This is the fixed half of a prosthetic finger's knuckle joint, and it must come out of the nylon hand shell for repair. Measured from the 3 mm axle, with x toward the fingertip and y toward the back of the hand, the shell's pocket for its tang runs back to x = -21.3, has its floor at y = -8 mm and takes an M3 screw from the palm at x = -15; ahead of x = -8 the shell is open toward the palm. The finger segment straddles it with a 6.6 mm slot and turns 90°, carrying a 2 mm stop pin at 6.55 mm radius from 232° (straight) to 142°. In the middle plane run a 1.5 mm link, on a 2 mm pin at 5 mm radius and 45°, and a 1.6 mm cord quadrant of 6.8 mm radius, centred 2.4 mm palmward of the axle when the finger is straight. A spring hook of 0.6 mm wire enters one side at (1.8, -3.7), to 1.45 mm from the middle plane. The worst load is 50 N on the straight fingertip, 68 mm out. Sweat and rain reach it; 1,200 a year.

Link and quadrant share the middle plane, so the knuckle is a fork: 6 mm wide, with a 1.8 mm slit between two leaves of 2.1 mm. It is milled from cold-drawn 303 stainless bar and slit with a saw. Its palm side bulges to flank the cord on the quadrant.

An arc slot 2.5 mm wide stops the pin at both ends of its travel. The fingertip push puts 50 x 68 / 6.55 = 519 N on the slot's end, or 519 / (2 x 2 x 2.1) = 62 MPa under the pin in the two leaves. A gusset backs the slot's thin outer rim.

The tang is 6 x 6 mm, reaches 21 mm behind the axle and is tapped M3 at 15 mm, so one screw holds it in the shell. Beside the screw hole only 3 mm of the width is left, and bending there is at most 50 x 83 / 18 = 231 MPa. Annealed 303 is only sure to hold about 200 MPa before it yields, so the bar is ordered cold-drawn, with a yield point of at least 350 MPa; that leaves a margin of 350 / 231 = 1.5. An open groove in one face lets the knuckle slide over the spring's hook during assembly.

The model, in FreeCAD:

```python
"""Knuckle, milled from cold-drawn 303 stainless bar with a yield point of at least 350 MPa."""

import FreeCAD as App
import Part
from FreeCAD import Vector
from math import acos, atan2, cos, degrees, radians, sin, sqrt

KNUCKLE_POSE = 20
KNUCKLE_TRAVEL = 90
FORK_W = 6
SLIT_W = 1.8
KNUCKLE_R, SLIT_ROOT = 9, -11
AXLE_D = 3
PIN_D = 2
STOP_D = 2
STOP_R, STOP_ANGLE, STOP_SLOT = 6.55, 232, 2.5
TANG_Y, TANG_H, GUSSET_X = -5, 6, -13
FINGER_TANG = (-21, -15)  # its end and its screw
CRANK, CRANK_ANGLE = 5, 45  # link pins from their axles
CORNER_R = 1.6
CORD_D = 0.8
QUADRANT_R = 6.8
QUADRANT_SHIFT = 2.4
QUADRANT_ANGLE = 255
KEEL_R = QUADRANT_R + CORD_D
THUMB_SPRING = (0.7, 5, 70)  # wire, turns and degrees of preload of the thumb's spring, whose thicker wire sets the groove's end for the fingers too
COIL_R = 3.9
COIL_FROM = 278
HOOK_R = 1
HOOK_STRAIGHT = 0.3
GROOVE_W, GROOVE_DEPTH, SLIDE_ON = 2, 1.6, -12  # the knuckle slides into its segment this way, and its groove winds the spring


def polar(r, angle):
    return Vector(r * cos(radians(angle)), r * sin(radians(angle)), 0)


def heading(v):
    return degrees(atan2(v.y, v.x))


KNUCKLE_PIN = polar(CRANK, CRANK_ANGLE)
HOOK_AT = polar(COIL_R, COIL_FROM) + polar(HOOK_R + HOOK_STRAIGHT, COIL_FROM + 90)
GROOVE_END = HOOK_AT + polar((GROOVE_W - THUMB_SPRING[0]) / 2, heading(HOOK_AT) + 90)
GROOVE = [GROOVE_END, GROOVE_END + polar(KNUCKLE_R - 1, SLIDE_ON - KNUCKLE_POSE)]
QUADRANT_AT = polar(QUADRANT_SHIFT, QUADRANT_ANGLE)


def arc(a, b, c):
    return Part.Arc(a, b, c).toShape()


def tang_corners(tang):
    """The tang, and the gusset that backs the rim of the stop slot."""
    top, bottom, end = TANG_Y + TANG_H / 2, TANG_Y - TANG_H / 2, tang[0]
    foot = Vector(GUSSET_X, top, 0)
    crest = polar(KNUCKLE_R, heading(foot) - degrees(acos(KNUCKLE_R / foot.Length)))
    # the tang meets the keel at the heel
    heel = Vector(QUADRANT_AT.x - sqrt(KEEL_R**2 - (bottom - QUADRANT_AT.y) ** 2), bottom, 0)
    chamfer = 0.6
    return [
        crest,
        foot,
        Vector(end + chamfer, top, 0),
        Vector(end, top - chamfer, 0),
        Vector(end, bottom + chamfer, 0),
        Vector(end + chamfer, bottom, 0),
        heel,
    ]


def knuckle_outline(tang):
    corners = tang_corners(tang)
    crest, heel = corners[0], corners[-1]
    # the keel runs into the knuckle's circle at the toe
    spread = acos((KNUCKLE_R**2 + QUADRANT_SHIFT**2 - KEEL_R**2) / (2 * KNUCKLE_R * QUADRANT_SHIFT))
    toe = polar(KNUCKLE_R, QUADRANT_ANGLE + degrees(spread))
    edges = Part.makePolygon(corners).Edges
    edges.append(arc(heel, QUADRANT_AT + polar(KEEL_R, 270), toe))
    edges.append(arc(toe, polar(KNUCKLE_R, 0), crest))
    return Part.Face(Part.Wire(edges))


def stop_slot_ends():
    """The slot's end centres lie inside the pin's travel by the pin's play, so that the pin stops on them."""
    short = degrees((STOP_SLOT - STOP_D) / 2 / STOP_R)
    return STOP_ANGLE - KNUCKLE_TRAVEL + short, STOP_ANGLE - short


tang = FINGER_TANG

outline, (first, last) = knuckle_outline(tang), stop_slot_ends()
outline.translate(Vector(0, 0, -FORK_W / 2))
part = outline.extrude(Vector(0, 0, FORK_W))

# upright edges at the gusset's foot and at both ends of the keel
corners = [
    e
    for e in part.Edges
    if abs(e.CenterOfMass.z) < 0.01 and e.CenterOfMass.x > tang[0] + 1 and e.CenterOfMass.y < -1
]
part = part.makeFillet(CORNER_R, corners)

slit = Part.makeBox(
    KNUCKLE_R * 3, KNUCKLE_R * 3, SLIT_W, Vector(SLIT_ROOT, -KNUCKLE_R * 1.5, -SLIT_W / 2)
)
part = part.cut(slit)

inner, outer = STOP_R - STOP_SLOT / 2, STOP_R + STOP_SLOT / 2
stop_slot = Part.Wire([
    arc(polar(outer, first), polar(outer, 180), polar(outer, last)),
    arc(polar(outer, last), polar(STOP_R, last) + polar(STOP_SLOT / 2, last + 90), polar(inner, last)),
    arc(polar(inner, last), polar(inner, 180), polar(inner, first)),
    arc(polar(inner, first), polar(STOP_R, first) + polar(STOP_SLOT / 2, first - 90), polar(outer, first)),
])
stop_slot.translate(Vector(0, 0, -FORK_W))
part = part.cut(Part.Face(stop_slot).extrude(Vector(0, 0, 2 * FORK_W)))

for at, d in ((Vector(), AXLE_D), (KNUCKLE_PIN, PIN_D)):
    part = part.cut(Part.makeCylinder(d / 2, 2 * FORK_W, at + Vector(0, 0, -FORK_W)))

# groove for the spring's hook, open at the rim
start, end = GROOVE
along = heading(end - start)
side = polar(GROOVE_W / 2, along + 90)
groove = Part.Wire(
    [arc(start + side, start - polar(GROOVE_W / 2, along), start - side)]
    + Part.makePolygon([start - side, end - side, end + side, start + side]).Edges
)
groove.translate(Vector(0, 0, -FORK_W / 2))
part = part.cut(Part.Face(groove).extrude(Vector(0, 0, GROOVE_DEPTH)))

screw = Part.makeCylinder(1.5, TANG_H, Vector(tang[1], TANG_Y - TANG_H / 2, 0), Vector(0, 1, 0))  # M3
part = part.cut(screw)

result = part
Part.show(result)
```
